The link ties the middle of a picker's arm to a fixed pivot, so that the arm's head travels level. It also keeps the arm from rolling.

- Datum: the fixed upper axis; y from the middle.
- Upper end: a 15 mm pin in a fixed tongue 22 mm wide, which ends 18 mm in front of the axis, 20 below it and 24 above. Bevels take 8 x 8 mm off its lower front corner and 10 x 10 off the upper one. The tongue widens 23 mm behind the axis. The parked head leaves y = ±30 for this end, with 4 mm of that on each side for the pin's head and cap.
- Lower axis: 275 mm away, between the arm's cheeks, whose inner faces are at y = ±57. The arm goes on from the front, over the fitted link, and its bent-in rear edges leave y = ±48 to pass. Two 15 mm pins enter from outside; a spacer up to 26.5 mm in diameter lies between them.
- Swing: 1 to 74° from vertical.
- Loads: 2.5 kN along the link; 23 N m of roll.
- Bearings: 6002, 15 x 32 x 9, static 2.85 kN.
- 300 a year.

Roll is what shapes this link: its bearings should stand as far apart as each end allows. At the top, a fork 48 mm wide puts them 39 mm apart; at the bottom, a hub 90 mm wide puts them 81 apart. The 23 N m then load them with 590 and 284 N, besides half of the 2.5 kN. Both sums stay below 2.85 kN.

The piece is milled from 6061-T6. The fork's slot is 24 mm wide, 1 mm clear of the tongue on each side, and 30 mm deep from the axis to pass its corners. The upper end has a radius of 20 mm and clears the tongue's root by 3.

Each seat is 9 mm deep and 0.02 under 32 mm. A 27 mm bore leaves a shoulder and lets the spacer through. Through both fork cheeks, 2.5 kN on about 220 mm² is 11 MPa.

Four pockets on each flank leave a 16 mm web and save weight.

CAD program (build123d, mm):

```python
"""Guide link. Takes the arm's roll: 23 N m on bearings 81 apart in its hub and 39 apart in its fork."""

from build123d import *

ARM = 550
TONGUE = 11
BEARING_W = 9
SLIT_PITCH = 54
GUIDE_HALF, GUIDE_HUB, GUIDE_FLOOR, GUIDE_FORK, GUIDE_ROOT = 24, 45, 8, TONGUE + 1, -30
PRESS = 0.02
PY = (0, 1, 0)
CUT, BELOW, ABOVE = Mode.SUBTRACT, (Align.CENTER, Align.CENTER, Align.MAX), (Align.CENTER, Align.CENTER, Align.MIN)


def side(y):
    """A sketch in x and z at that y; it extrudes toward -y."""
    return Plane.XZ.offset(-y)


def front(x):
    """A sketch in y and z at that x; it extrudes toward +x."""
    return Plane.YZ.offset(x)


def facing(point, way):
    return Location(Plane(point, z_dir=way))


def profile(*corners, mode=Mode.ADD):
    """A polygon in the current sketch; a third number rounds that corner."""
    face = Face(Wire.make_polygon([corner[:2] for corner in corners]))
    for x, y, radius in (corner for corner in corners if len(corner) == 3):
        face = face.fillet_2d(radius, [face.vertices().sort_by_distance((x, y, 0))[0]])
    add(face, mode=mode)


def oblong(x0, x1, y0, y1, radius=0, mode=Mode.ADD):
    profile(*[(x, y, radius)[:3 if radius else 2] for x, y in ((x0, y0), (x1, y0), (x1, y1), (x0, y1))], mode=mode)


def circles(points, d, mode=CUT):
    with Locations(*points):
        Circle(d / 2, mode=mode)


def boss(points, way, d, height):
    with Locations(*[facing(point, way) for point in points]):
        Cylinder(d / 2, height, align=ABOVE)


def hole(points, way, d, depth, lead=0):
    """Holes into a face that looks along way; lead is the chamfer at the mouth."""
    with Locations(*[facing(point, way) for point in points]):
        Cylinder(d / 2, depth, align=BELOW, mode=CUT)
        if lead:
            Cone(d / 2, d / 2 + lead, lead, align=BELOW, mode=CUT)


def diamond(x0, x1, tip, r=3.2):
    profile((x0, tip, r), (x0, tip - 38, r), (x1, tip - 56, r), (x1, tip - 18, r))


mid, half = -ARM / 2, 17
with BuildPart() as link:
    with BuildSketch(side(GUIDE_HALF)) as outline:
        oblong(-half, half, mid, 0)
        circles([(0, 0), (0, mid)], 40, Mode.ADD)
        fillet(outline.vertices().filter_by(lambda v: abs(abs(v.X) - half) < 0.01), 10)
    extrude(amount=2 * GUIDE_HALF)
    boss([(0, -GUIDE_HUB, mid)], PY, 40, 2 * GUIDE_HUB)
    with BuildSketch(front(0)):
        oblong(-GUIDE_FORK, GUIDE_FORK, GUIDE_ROOT, -GUIDE_ROOT, 8.5)
    extrude(amount=20, both=True, mode=CUT)
    for way in (1, -1):
        with BuildSketch(side(way * GUIDE_HALF)):
            for k in range(4):
                diamond(-10, 10, -36 - SLIT_PITCH * k, 4.2)
        extrude(amount=way * (GUIDE_HALF - GUIDE_FLOOR), mode=CUT)
        for y, z in ((GUIDE_HALF, 0), (GUIDE_HUB, mid)):
            hole([(0, way * y, z)], (0, way, 0), 32 - PRESS, BEARING_W, 0.5)
            hole([(0, way * y, z)], (0, way, 0), 27, y)

result = link.part
```
